The hood covers a cabless electric tractor's battery and electronics. Datum: 1,283 mm above the ground over the rear axle; x runs rearward along a line that rises 6.5°, z square to it.

- Below: ASA floor strips at z = 0, from x = −1,652 to −375. Behind: a flat ASA panel at x = 435, down to z = −72.
- In front, the nose meets it on a line at x = −1,530 above z = 285, which slopes to −1,767 at z = 0. Leave a 4 mm seam.
- It clears the rear mudguards by 4 mm. From the side, their tops are an arc of radius 612 about x = −194, z = −640, as far as x = −120, then one of radius 2,202 about x = −364, z = −2,221.
- Inside: the battery lid's front corners at x = −1,365, y = ±413, z = 186; cables up to z = 365.
- A hatch lid, 400 × 480, centred at x = −130, with M5 screws at x = −308 and 48, y = ±110.
- Warm air must get out on both flanks.
- Sun, rain, branches. 50 a year.

A large curved cover at 50 a year suits one sheet formed over a plug; a mould for injection would never pay. ASA stands sunlight, and it matches the strips and panel it is cemented to, so they grow alike in the heat.

The wall is 6 mm after forming. The shape narrows upward and is open below, so it lifts off its plug. All edges are routed afterwards: the front seam, and a rim that follows the floor line, then the mudguard, then rises to the tail.

Six slanted slots a side, 290 × 17 mm, let the warm air out. Together they open about 58,000 mm². The roof opening is 310 × 390, which leaves the hatch lid a 45 mm lap all round. Four 6.4 mm holes in that lap, square to the surface, take threaded inserts. The outside is painted.

CAD program (CadQuery, mm):

```python
"""Hood."""

import math
import cadquery as cq

LEFT, RIGHT = SIDES = (-1, 1)
BELT_Z, BELT_SLOPE = 1283, 6.5
WALL = 6
SEAM = 4
SKIN = [  # the cage of the shell's inside, from the nose to the tail; each row runs from the rim up to the centre line
    [(-2100, 460, -470), (-2210, 432, -350), (-2355, 365, -250), (-2443, 245, -200), (-2459, 100, -180), (-2461, 0, -180)],
    [(-2060, 462, -410), (-2180, 416, -180), (-2333, 345, -10), (-2418, 235, 95), (-2436, 100, 125), (-2438, 0, 125)],
    [(-2010, 466, -350), (-2120, 414, -60), (-2283, 332, 200), (-2385, 218, 345), (-2406, 95, 378), (-2408, 0, 380)],
    [(-1940, 472, -290), (-2025, 425, 20), (-2170, 360, 320), (-2268, 240, 443), (-2305, 110, 461), (-2310, 0, 463)],
    [(-1830, 482, -240), (-1870, 446, 70), (-1920, 404, 340), (-1960, 300, 456), (-1980, 140, 481), (-1980, 0, 483)],
    [(-1550, 503, -200), (-1550, 474, 90), (-1550, 428, 345), (-1550, 318, 440), (-1550, 150, 459), (-1550, 0, 461)],
    [(-1100, 538, -190), (-1100, 511, 70), (-1100, 456, 315), (-1100, 335, 398), (-1100, 160, 420), (-1100, 0, 422)],
    [(-650, 570, -190), (-650, 541, 50), (-650, 466, 280), (-650, 335, 368), (-650, 160, 390), (-650, 0, 394)],
    [(-250, 592, -190), (-250, 561, 40), (-250, 468, 250), (-250, 332, 347), (-250, 160, 386), (-250, 0, 394)],
    [(50, 588, -190), (50, 556, 30), (50, 458, 225), (50, 330, 316), (50, 160, 344), (50, 0, 350)],
    [(220, 560, -190), (220, 526, 20), (220, 448, 195), (220, 340, 290), (220, 170, 280), (220, 0, 290)],
    [(330, 532, -190), (330, 496, 20), (330, 444, 175), (330, 355, 258), (330, 215, 130), (330, 0, 110)],
    [(480, 490, -190), (480, 456, 10), (480, 426, 125), (480, 365, 195), (480, 245, 20), (480, 0, 0)],
]
TAIL_X = 435
SEAM_FOOT, SEAM_X, SEAM_KNEE, SEAM_R = -1767, -1530, 285, 120
VENTS, VENT_PITCH, VENT_X, VENT_Z, VENT_LENGTH, VENT_WIDTH, VENT_ANGLE = 6, 50, -1368, 215, 290, 17, 52
ARCH_X, ARCH_SPRING, ARCH_R, ARCH_FLAT, ARCH_TAIL_R, ARCH_TAIL = -730, 625, 610, 10, 2200, 12
MUDGUARD_T = 2
TAIL_FOOT = -72
HATCH_X = -130
HATCH_SIZE = (400, 480)
HATCH_R = 110
HATCH_LAP = 45
INSERT_HOLE = 6.4
HATCH_SCREWS = [(HATCH_X + x, y) for x in (-178, 178) for y in (-110, 110)]
REACH = 1200  # carries a sketch right through the piece, both ways


def sin(a):
    return math.sin(math.radians(a))


def cos(a):
    return math.cos(math.radians(a))


def polar(r, a, centre=(0, 0)):
    return centre[0] + r * cos(a), centre[1] + r * sin(a)


def faired(cage, steps=4):
    """Points on the cubic B-spline that a cage of points controls; it ends on the cage's ends."""
    cage = [cage[0] * 2 - cage[1], *cage, cage[-1] * 2 - cage[-2]]
    spans = [(k, i / steps) for k in range(len(cage) - 3) for i in range(steps)] + [(len(cage) - 4, 1)]
    return [(cage[k] * (1 - t) ** 3 + cage[k + 1] * (3 * t**3 - 6 * t * t + 4) + cage[k + 2] * (-3 * t**3 + 3 * t * t + 3 * t + 1) + cage[k + 3] * t**3) / 6 for k, t in spans]


def skin():
    """The inside face of the shell, on which it is formed."""
    rows = [[cq.Vector(x, side * y, z) for side, half in ((LEFT, row), (RIGHT, row[-2::-1])) for x, y, z in half] for row in SKIN]
    return cq.Face.makeSplineApprox([faired(list(column)) for column in zip(*map(faired, rows))], tol=0.3, minDeg=3)


def in_belt(x, z):
    """A point of the side view, in the belt frame."""
    return x * cos(BELT_SLOPE) + (z - BELT_Z) * sin(BELT_SLOPE), (z - BELT_Z) * cos(BELT_SLOPE) - x * sin(BELT_SLOPE)


def seam(shift):
    """The seam between nose and hood in side view, from the top down to the belt line."""
    slant = shift * math.hypot(SEAM_X - SEAM_FOOT, SEAM_KNEE) / SEAM_KNEE
    knee = SEAM_KNEE * (1 - (slant - shift) / (SEAM_X - SEAM_FOOT))
    return [(SEAM_X + shift, 600), (SEAM_X + shift, knee), (SEAM_FOOT + slant, 0)]


def rounding(before, corner, after, r):
    """The start, middle and end of the arc that rounds a corner."""
    corner = cq.Vector(*corner)
    u = (cq.Vector(*before) - corner).normalized()
    v = (cq.Vector(*after) - corner).normalized()
    half = u.getAngle(v) / 2
    points = (
        corner + u * (r / math.tan(half)),
        corner + (u + v).normalized() * (r / math.sin(half) - r),
        corner + v * (r / math.tan(half)),
    )
    return [(p.x, p.y) for p in points]


def hood_side():
    """The hood in side view: its rim follows the belt line, then the wheel arch, and sweeps up to the tail."""
    gap = MUDGUARD_T + SEAM
    first, second = (ARCH_X + ARCH_R, ARCH_SPRING), (ARCH_X + ARCH_R + ARCH_FLAT, ARCH_SPRING + ARCH_R - ARCH_TAIL_R)
    arch = [polar(ARCH_R + gap, a, first) for a in (108, 99, 90)]
    arch += [polar(ARCH_TAIL_R + gap, 90 - ARCH_TAIL * k / 2, second) for k in range(3)]
    rim = [in_belt(*q) for q in arch]
    top, knee, foot = seam(SEAM / 2)
    knee_arc = rounding(top, knee, foot, SEAM_R + SEAM / 2)
    belt_arc = rounding(foot, (rim[0][0] - 45, 0), rim[0], 40)
    tail_arc = rounding(rim[-1], (380, TAIL_FOOT), (TAIL_X, TAIL_FOOT), 30)
    return (
        cq.Workplane("XZ", origin=(0, REACH, 0))
        .moveTo(*top)
        .lineTo(*knee_arc[0])
        .threePointArc(*knee_arc[1:])
        .lineTo(*foot)
        .lineTo(*belt_arc[0])
        .threePointArc(*belt_arc[1:])
        .lineTo(*rim[0])
        .threePointArc(*rim[1:3])
        .lineTo(*rim[3])
        .threePointArc(*rim[4:])
        .lineTo(*tail_arc[0])
        .threePointArc(*tail_arc[1:])
        .lineTo(TAIL_X, TAIL_FOOT)
        .lineTo(TAIL_X, 600)
        .close()
        .extrude(2 * REACH)
    )


def vents():
    return (
        cq.Workplane("XZ", origin=(0, REACH, 0))
        .pushPoints([(VENT_X + k * VENT_PITCH, VENT_Z) for k in range(VENTS)])
        .slot2D(VENT_LENGTH, VENT_WIDTH, VENT_ANGLE)
        .extrude(2 * REACH)
    )


def hatch(inset=0):
    return (
        cq.Workplane("XY", origin=(HATCH_X, 0, -REACH))
        .rect(*[size - 2 * inset for size in HATCH_SIZE])
        .extrude(2 * REACH)
        .edges("|Z")
        .fillet(HATCH_R - inset)
    )


def roof_seat(face, sheet, x, y):
    """The plane that touches the outside of the formed sheet, above a point of the plan."""
    through = cq.Edge.makeLine(cq.Vector(x, y, 900), cq.Vector(x, y, 0)).intersect(sheet)
    point = min((v.Center() for v in through.Vertices()), key=lambda p: p.z)
    normal = face.normalAt(point)
    normal = normal * math.copysign(1, normal.z)
    return cq.Plane(origin=point + normal * WALL, normal=normal)


inside = skin()
sheet = inside.thicken(math.copysign(WALL, inside.normalAt().z))

hood = (
    cq.Workplane(obj=sheet)
    .intersect(hood_side())
    .cut(vents())
    .cut(hatch(HATCH_LAP))
)
for at in HATCH_SCREWS:
    hole = (
        cq.Workplane(roof_seat(inside, sheet, *at))
        .workplane(offset=-3 * WALL)
        .circle(INSERT_HOLE / 2)
        .extrude(6 * WALL)
    )
    hood = hood.cut(hole)

result = hood
```
